This is the body of a robot's base and shoulder joints. z runs along the joint's axis from the output's coupling face.
- A groove cover slides on a Ø139.6 step, z 6.5 to 8.
- Gear: Ø135, seated at z 75.5 by twelve M6 on a 60 radius.
- Then a shaft seal, 40 × 4, a 2 mm spring washer and the rotor's front bearing, 42 × 7, at z 83. All must run true to the gear.
- Stator Ø94, z 92 to 118, windings 6 beyond each end; bonded in. Its heat leaves without a fan.
- Brake carrier on z 127, centred in Ø94; four M4 on a 52.25 radius.
- A cap closes the far end on a rim slanted 15°, at z 151 on the axis and rising toward the side face. Its ribs centre in a Ø136 bore.
- Next link: axis square at z 95, face 85 out. Twelve M5 on a 63 radius, in two rows of six, 26° apart; two Ø11 pins on 62.5 in the gaps, each held by an M2.5 set screw through the rim round the lip. Its lip is Ø138.9 × 7.
- Wires pass from cap to side face.
- Torque 324 N m steady, 820 in a stop. Splash-proof. 600 a year.

A T-shaped body with a room round the motor calls for casting. At 600 a year a sand pattern and one core cost far less than a steel die, so it is A356, sand-cast and hardened to T6.

The barrel is Ø146, which leaves 5.5 mm round the gear. A bulkhead between gear and motor takes the M6 threads. Above it a Ø115 sleeve holds the stator. The 10 mm of room round the sleeve opens to cap and side face, and the wires run there. Two ribs, 14 wide, bridge it and lead the motor's heat to the barrel.

Seats for gear, seal and bearing are turned from the gear side in one chucking, so they share one axis. A slot in the sleeve lets the motor's leads out.

The side face has a ring at least 17 mm deep, and 21 at the M5 holes, which take 19.6, a 7 mm recess that centres the next link's lip, and pin seats 3 deep. A 10 mm fillet blends it into the barrel.

CAD program (build123d, mm):

```python
"""Large housing."""

from dataclasses import dataclass
from functools import cache
from math import cos, radians, sin, tan
from build123d import *

PITCH = {2.5: 0.45, 3: 0.5, 4: 0.7, 5: 0.8, 6: 1, 8: 1.25, 10: 1.5}  # ISO 261 coarse
WASHER = {3: (7, 0.5), 4: (9, 0.8), 5: (10, 1)}  # ISO 10673 N, captive on its screw: outside, thickness
LIP_PLAY = 0.14
DOWEL_SLOT = 1  # where a pilot or a first dowel locates a piece, the dowel that clocks it stands in a slot, so much longer than wide
LEAD_IN = 0.5


@dataclass(frozen=True)
class Holes:
    """Like holes that enter a face at its spots. sink is a counterbore: diameter and depth."""

    face: Plane
    spots: list
    d: float
    depth: float
    kind: str = "drilled"
    through: bool = False
    sink: tuple = None
    fine: float = None
    pointed: bool = False
    slotted: bool = False

    pitch = property(lambda h: h.fine or PITCH[h.d])
    core = property(lambda h: round({"tapped": h.d - (h.fine or PITCH.get(h.d, 0)) + 0.01, "reamed": h.d - 0.2}.get(h.kind, h.d), 1))
    run_out = property(lambda h: 0 if h.through or h.kind == "drilled" else 1.6 * h.pitch if h.kind == "tapped" else 0.7)


LIP_ROOT = 2  # radius at the root of a coupling's slotted lip
PORT_RIM = 2.5  # wall round the recess that centres the lip
BOLT_ROWS = tuple(side + 26 * (k - 2.5) for side in (90, 270) for k in range(6))  # two rows of six screws, with a shear pin in each gap
LOCATING_SCREW, LOCATING_RISE = (2.5, 4), 1.5  # above the floor of the recess
SPIGOT = (2.2, 1.5)  # step on which the cover ring slides: depth, height
RIM_SLANT = 15
CAP_BOSS = (9.6, 4.4)
CAP_SEAT = 0.5
BULKHEAD, SEAL_W, SEAL_LAND, RIB_W, CAST_FILLET = 5.5, 4, 1.5, 14, 2.5
LEAD_SLOT = 12
BEARING_SHIM = 0.3
REAR_SINK = 3.5
PILOT_H = 2
BOARD_T = 1.6
RING_T = 5
RING_SHIM = 0.6  # chosen from 0.3 to 0.9 by a depth gauge from the brake carrier, it sets the output ring's gap
READ_GAPS = (1.3, 1.6)
TIE_SET_BACK = 5.5


@dataclass(frozen=True)
class Module:
    name: str
    d: float  # barrel
    port: float  # from the axis to the side port's face
    cross: float  # height of the port's axis
    blend: float  # between barrel and port
    band: float  # width of the coupling groove
    rim_rise: float  # slanted rim above the port's axis
    cap_rise: float
    crown_r: float  # flat top of the cap
    pillar_r: float  # cap screws, and the pillars under them
    pillar_angles: tuple
    rib_angles: tuple  # of the cap
    wall: float
    bolts: tuple  # coupling screws: thread, length, count, radius
    eye: float  # of a keyhole
    lip: float  # thickness of the slotted lip, and depth of its recess
    locating_angles: tuple
    mouth_r: float  # opening of the port
    hub: float  # height of the gear's output face
    gear: tuple  # size, ratio
    gear_d: float
    gear_l: float
    output_d: float  # inner ring of the crossed roller bearing
    output_bore: float
    race_w: float  # its width
    teeth_w: float  # width of the rigid ring
    gear_screws: tuple  # thread, length, count, radius
    flange_screws: tuple  # thread, length, count, radius
    bearing: tuple  # of the rotor shaft: bore, outside, width
    washer: tuple  # wave washer: outside, bore, sheet, fitted height, free height, newtons
    clips: tuple  # behind the wave generator, and at the rear bearing on the shaft and in the bore: groove diameter, thickness, width
    seal_d: float
    tube_bearing: tuple  # bore, outside, width
    tube_bore: float
    bush_d: float  # hole for the cable bush
    stator: tuple  # outside, bore, stack, end winding
    rotor_bore: float
    sleeve_r: float  # round the stator
    carrier_screws: tuple  # thread, length, angles
    carrier_t: float
    brake: tuple  # diameter, height, length of its screws
    pillar: float  # under the board
    notch: tuple  # way for the wires at the board's edge: x, width
    leads_y: float  # where the motor's leads leave the sleeve
    tie_ys: tuple
    post: tuple  # where the tie post stands
    capacitors: tuple  # where the bus capacitors stand on the board
    bridge_xs: tuple = None  # ends of the heat bridge; the wrists lose 1 W and need none
    pin: tuple = None  # shear pins across a coupling's face: diameter, length; the wrists' screws hold their torque by friction
    step: float = 1

    r = property(lambda j: j.d / 2)
    neck_r = property(lambda j: j.r - j.step)
    spigot_r = property(lambda j: j.neck_r - SPIGOT[0])
    skirt_z = property(lambda j: j.band - SPIGOT[1])
    recess_r = property(lambda j: j.neck_r - PORT_RIM)
    lip_r = property(lambda j: j.recess_r - LIP_PLAY / 2)
    groove_r = property(lambda j: j.bolts[3] - j.eye / 2 - 1 - LIP_ROOT)
    bolt_angles = property(lambda j: BOLT_ROWS if j.pin else spaced(j.bolts[2]))
    bolt_spots = property(lambda j: polar(j.bolts[3], j.bolt_angles))
    loose_skirt = property(lambda j: j.gear_d / 2 > j.spigot_r)
    room_r = property(lambda j: j.r - j.wall)
    board_r = property(lambda j: j.pillar_r + 4.5)
    pillars = property(lambda j: polar(j.pillar_r, j.pillar_angles))
    shaft_r = property(lambda j: j.bearing[0] / 2)
    keyed_r = property(lambda j: j.shaft_r - 0.5)
    end_r = property(lambda j: j.shaft_r - 1)
    shaft_bore = property(lambda j: j.tube_bearing[0] + 2.5)
    land_r = property(lambda j: (j.bearing[0] + j.bearing[1] + 1) / 4)
    boss_r = property(lambda j: j.stator[1] / 2 - 1 if j.bearing[2] < 5 else j.bearing[1] / 2 + 4.5)
    tube_r = property(lambda j: j.tube_bearing[0] / 2)
    pitch_r = property(lambda j: round(j.gear[0] * 1.27, 1))
    seat_z = property(lambda j: j.hub + j.gear_l)
    floor_z = property(lambda j: j.seat_z + 2 * j.gear_screws[0] + 4)
    gear_grip = property(lambda j: j.gear_screws[1] - 1.5 * j.gear_screws[0] - 0.5)
    cam_z = property(lambda j: j.seat_z - j.teeth_w)
    cam_top = property(lambda j: j.seat_z - 1.5)
    washer_z = property(lambda j: j.seat_z + SEAL_W + SEAL_LAND)
    front_z = property(lambda j: j.washer_z + j.washer[3])
    stack_z = property(lambda j: j.front_z + j.bearing[2] + 2)
    stack_top = property(lambda j: j.stack_z + j.stator[2])
    rear_top = property(lambda j: j.brake_z - REAR_SINK)
    rear_z = property(lambda j: j.rear_top - j.bearing[2])
    sleeve_top = property(lambda j: j.stack_top + j.stator[3] + PILOT_H + 1)
    brake_z = property(lambda j: j.sleeve_top + j.carrier_t)
    board_z = property(lambda j: j.brake_z + j.pillar)
    shaft_end = property(lambda j: j.cam_z - round(2.5 * j.clips[0][1]))
    shaft_top = property(lambda j: j.board_z - READ_GAPS[0] - RING_T - RING_SHIM)
    clip_zs = property(lambda j: (j.cam_z - j.clips[0][1], j.rear_top, j.rear_top + BEARING_SHIM))
    key_zs = property(lambda j: (j.cam_z + j.teeth_w / 2 - 0.5, j.brake_z + j.brake[1] / 2))
    centre_r = property(lambda j: j.tube_bore / 2 + 1)
    tie_x = property(lambda j: -j.tube_r - TIE_SET_BACK)
    post_h = property(lambda j: j.pillar - 10)
    rim_z = property(lambda j: j.cross + j.rim_rise)
    mouth_z = property(lambda j: max(j.sleeve_top + 1, round(j.rim_z - j.r * tan(radians(RIM_SLANT)) - 1)))
    cap_z = property(lambda j: j.cross + j.cap_rise)
    cap_pillar = property(lambda j: round(j.cap_z - CAP_BOSS[1] - j.board_z - BOARD_T, 1))
    port_face = property(lambda j: Plane((j.port, 0, j.cross), (0, 0, -1), (1, 0, 0)))
    rim_face = property(lambda j: Plane(Pos(0, 0, j.rim_z) * Rot(0, -RIM_SLANT, 0)))


LARGE = Module(
    "Large", d=146, port=85, cross=95, blend=10, band=8, rim_rise=56, cap_rise=87, crown_r=64.5, pillar_r=58,
    pillar_angles=(30, 90, 150, 210, 270, 330), rib_angles=(50, 130, 230, 310), wall=5.5,
    bolts=(5, 18, 12, 63), eye=10.5, lip=7, locating_angles=(7, 187), pin=(11, 6), mouth_r=54, hub=9,
    gear=(40, 120), gear_d=135, gear_l=66.5, output_d=96, output_bore=40, race_w=21, teeth_w=17, gear_screws=(6, 65, 12, 60), flange_screws=(8, 16, 8, 36),
    bearing=(30, 42, 7), washer=(41.6, 35, 0.5, 2, 4, 75), clips=((26.6, 1.5, 3.2), (29, 1.5, 2.3), (43.2, 1.5, 2.3)), seal_d=40,
    tube_bearing=(17, 23, 4), tube_bore=14, bush_d=12.5,
    stator=(94, 70, 26, 6), rotor_bore=57, sleeve_r=57.5, carrier_screws=(4, 14, (45, 135, 225, 315)), carrier_t=7,
    brake=(92, 16, 22), pillar=28, notch=(44, 48), leads_y=-12, tie_ys=(-5, 5, 13), post=(52.5, 4), bridge_xs=(-20, 30),
    capacitors=((16, 48), (4, 46), (-33, -24), (-33, -38), (-12, -50), (12, -50)))
UP = (Align.CENTER, Align.CENTER, Align.MIN)
DOWN = (Align.CENTER, Align.CENTER, Align.MAX)


def polar(r, angles):
    return [(r * cos(radians(a)), r * sin(radians(a))) for a in angles]


def spaced(count):
    """Even angles that straddle the x axis."""
    return [(k + 0.5) * 360 / count for k in range(count)]


def facing(way, at):
    """A face that looks along an axis. Its own x and y are the two other coordinates; the first is negated on -z, +y and -x."""
    axis, sign = "xyz".index(way[1]), int(way[0] + "1")
    normal = Vector(*(float(k == axis) for k in range(3)))
    return Plane(normal * at, [(0, sign, 0), (-sign, 0, 0), (sign, 0, 0)][axis], normal * sign)


def tapped(face, spots, d, grip):
    """Blind threads for screws that enter by grip."""
    return Holes(face, spots, d, round(grip + 1.5 * PITCH[d] + 0.1, 1), "tapped")


def dowel_slot(spots, d):
    """The last hole, drawn out along its line to the other one, or to the pilot on the axis."""
    locating, clocking = map(Vector, [(0, 0), *spots][-2:])
    with BuildSketch() as slot:
        SlotCenterPoint(clocking, clocking + (clocking - locating).normalized() * DOWEL_SLOT / 2, d)
    return slot.face()


def drill(groups):
    for h in groups:
        with Locations(h.face), Locations(*h.spots):
            Hole(h.d / 2, h.depth)
            if h.run_out:
                Hole(h.core / 2, h.depth + h.run_out)
            if h.sink:
                Hole(h.sink[0] / 2, h.sink[1])
            if h.pointed:
                with Locations((0, 0, -h.depth)):
                    Cone(0, h.d / 2, 0.3 * h.d, align=DOWN, mode=Mode.SUBTRACT)
        if h.slotted:
            extrude(h.face * dowel_slot(h.spots, h.d), h.depth, -h.face.z_dir, mode=Mode.SUBTRACT)


def eased(corners):
    """An outline as (point, radius of the arc that leads to it). A third number chamfers a corner; a negative one rounds it."""
    path = []
    for before, corner, after in zip(corners[-1:] + corners[:-1], corners, corners[1:] + corners[:1]):
        point, size = Vector(corner[:2]), corner[2] if len(corner) > 2 else 0
        if not size:
            path.append((point, 0))
            continue
        back, ahead = (Vector(before[:2]) - point).normalized(), (Vector(after[:2]) - point).normalized()
        reach = size if size > 0 else -size / tan(radians(back.get_angle(ahead)) / 2)
        radius = 0 if size > 0 else size if back.cross(ahead).Z < 0 else -size
        path += [(point + back * reach, 0), (point + ahead * reach, radius)]
    return path


def outline(corners, plane=Plane.XZ):
    path = eased(corners)
    with BuildSketch(plane) as sketch:
        with BuildLine():
            for (start, _), (end, radius) in zip(path[-1:] + path, path):
                if radius:
                    RadiusArc(start, end, radius)
                elif (end - start).length > 1e-6:
                    Line(start, end)
        make_face()
    return sketch.sketch


def ring(inner, outer, z0, z1, edge=0, mode=Mode.ADD):
    revolve(outline([(inner, z0), (outer, z0, edge), (outer, z1, edge), (inner, z1)]), Axis.Z, mode=mode)


def disc(plane, r, inner=0):
    with BuildSketch(plane) as sketch:
        Circle(r)
        if inner:
            Circle(inner, mode=Mode.SUBTRACT)
    return sketch.sketch


def block(xs, ys, zs, mode=Mode.ADD):
    with Locations((xs[0], ys[0], zs[0])):
        Box(xs[1] - xs[0], ys[1] - ys[0], zs[1] - zs[0], align=Align.MIN, mode=mode)


def span(width, middle=0):
    return middle - width / 2, middle + width / 2


def recess_profile(j):
    return [(0, -j.lip), (j.recess_r, -j.lip), (j.recess_r, -LEAD_IN), (j.recess_r + LEAD_IN, 0), (0, 0)]


def coupling_holes(j, face):
    d, length = j.bolts[:2]
    return tapped(face.offset(-j.lip), j.bolt_spots, d, length - j.lip - WASHER[d][1])


def pin_spots(j):
    return polar(j.neck_r - LOCATING_SCREW[1] - j.pin[0] / 2, j.locating_angles)


def pin_seats(j, face):
    return [Holes(face.offset(-j.lip), pin_spots(j), j.pin[0], j.pin[1] / 2)] if j.pin else []


def locating_places(j):
    return [Rot(0, 0, angle) * Pos(j.neck_r, 0, LOCATING_RISE - j.lip) * Rot(0, 90, 0) for angle in j.locating_angles]


def locating_holes(j, face):
    return [Holes(Plane(face.location * place).offset(1.5), [(0, 0)], LOCATING_SCREW[0], PORT_RIM + 2, "tapped", through=True) for place in locating_places(j)]


def ring_holes(j, face):
    return [coupling_holes(j, face), *pin_seats(j, face), *locating_holes(j, face)]


def tapped_side(j, face):
    revolve(outline(recess_profile(j), Plane(face.location * Plane.XZ.location)), Axis(face.origin, face.z_dir), mode=Mode.SUBTRACT)
    drill(ring_holes(j, face))


@cache
def housing_skin(j, past=20):
    """Barrel and blended port, running on past all three ends."""
    with BuildPart() as skin:
        with Locations((0, 0, -past)):
            Cylinder(j.r, j.cap_z + 2 * past, align=UP, rotation=(0, 0, 180))
        extrude(disc(j.port_face.offset(-j.port), j.neck_r), j.port + past)
        fillet(skin.edges().filter_by(GeomType.BSPLINE), j.blend)
    return skin.part


@cache
def housing_room(j, past=20):
    """The cored room round the motor sleeve, above the gear, open to cap and port."""
    with BuildPart() as room:
        extrude(disc(j.port_face.offset(-j.port), j.mouth_r), j.port + past)
        ring(0, j.r, 0, j.floor_z, mode=Mode.SUBTRACT)
        revolve(outline([(0, j.floor_z), (-j.room_r, j.floor_z, -CAST_FILLET), (-j.room_r, j.cap_z + past), (0, j.cap_z + past)]), Axis.Z)
        revolve(outline([(0, 0), (j.sleeve_r + 3, 0), (j.sleeve_r + 3, j.floor_z), (j.sleeve_r, j.floor_z, -CAST_FILLET), (j.sleeve_r, j.sleeve_top + 2),
                         (0, j.sleeve_top + 2)], Plane.YZ), Axis.Z, mode=Mode.SUBTRACT)
        block(span(RIB_W), span(j.d), (j.floor_z, j.sleeve_top - 3), Mode.SUBTRACT)  # two ribs lead the motor's heat to the barrel
    return room.part


def trough_profile(j):
    """The cored room for the lower end winding."""
    outer = j.stator[0] / 2 - 1.5
    return [(j.boss_r, j.seat_z + BULKHEAD, -1), (outer, j.seat_z + BULKHEAD, -1), (outer, j.stack_z + 5), (j.boss_r, j.stack_z + 5)]


def gear_side(j):
    """From the chamfer beside the band, over skirt, gear seat and seal seat, to the centre bore."""
    gear, seal, edge = j.gear_d / 2, j.seal_d / 2, j.step / 2
    skirt = [(gear, j.band, LEAD_IN)] if j.loose_skirt else [(j.spigot_r, j.band), (j.spigot_r, j.skirt_z), (gear, j.skirt_z, LEAD_IN)]
    return [(j.r + j.step, j.band + edge), (j.r, j.band + edge), (j.r - edge, j.band), *skirt,
            (gear, j.seat_z), (seal, j.seat_z, LEAD_IN), (seal, j.seat_z + SEAL_W), (j.land_r, j.seat_z + SEAL_W)]


def housing_bores(j):
    """Seats of gear, lip seal and front bearing, which are turned in one chucking and run true within 0.01; then those of stator and cap."""
    bearing, stator, boss_top = j.bearing[1] / 2, j.stator[0] / 2, j.front_z + j.bearing[2]
    return [(0, -30), (j.r + j.step, -30), *gear_side(j),
            (j.land_r, j.washer_z), (bearing, j.washer_z), (bearing, boss_top, LEAD_IN), (j.boss_r + 1, boss_top),
            (j.boss_r + 1, j.stack_z), (stator, j.stack_z), (stator, j.sleeve_top, LEAD_IN), (j.sleeve_r + 1, j.sleeve_top),
            (j.sleeve_r + 1, j.mouth_z), (j.room_r + CAP_SEAT, j.mouth_z), (j.room_r + CAP_SEAT, j.cap_z), (0, j.cap_z)]


def carrier_spots(j):
    return polar((j.stator[0] / 2 + j.sleeve_r) / 2, j.carrier_screws[2])


def housing_holes(j):
    d, length, count, r = j.gear_screws
    return [tapped(facing("-z", j.seat_z), polar(r, spaced(count)), d, length - j.gear_grip),
            tapped(facing("+z", j.sleeve_top), carrier_spots(j), j.carrier_screws[0], j.carrier_screws[1] - j.carrier_t)]


j = LARGE

with BuildPart() as housing:
    add(housing_skin(j))
    split(bisect_by=j.rim_face, keep=Keep.BOTTOM)
    split(bisect_by=j.port_face, keep=Keep.BOTTOM)
    add(housing_room(j), mode=Mode.SUBTRACT)
    revolve(outline(trough_profile(j)), Axis.Z, mode=Mode.SUBTRACT)
    revolve(outline(housing_bores(j), Plane.YZ), Axis.Z, mode=Mode.SUBTRACT)
    block((0, j.sleeve_r), span(LEAD_SLOT, j.leads_y), (j.stack_top, j.sleeve_top), Mode.SUBTRACT)
    tapped_side(j, j.port_face)
    drill(housing_holes(j))

result = housing.part
```
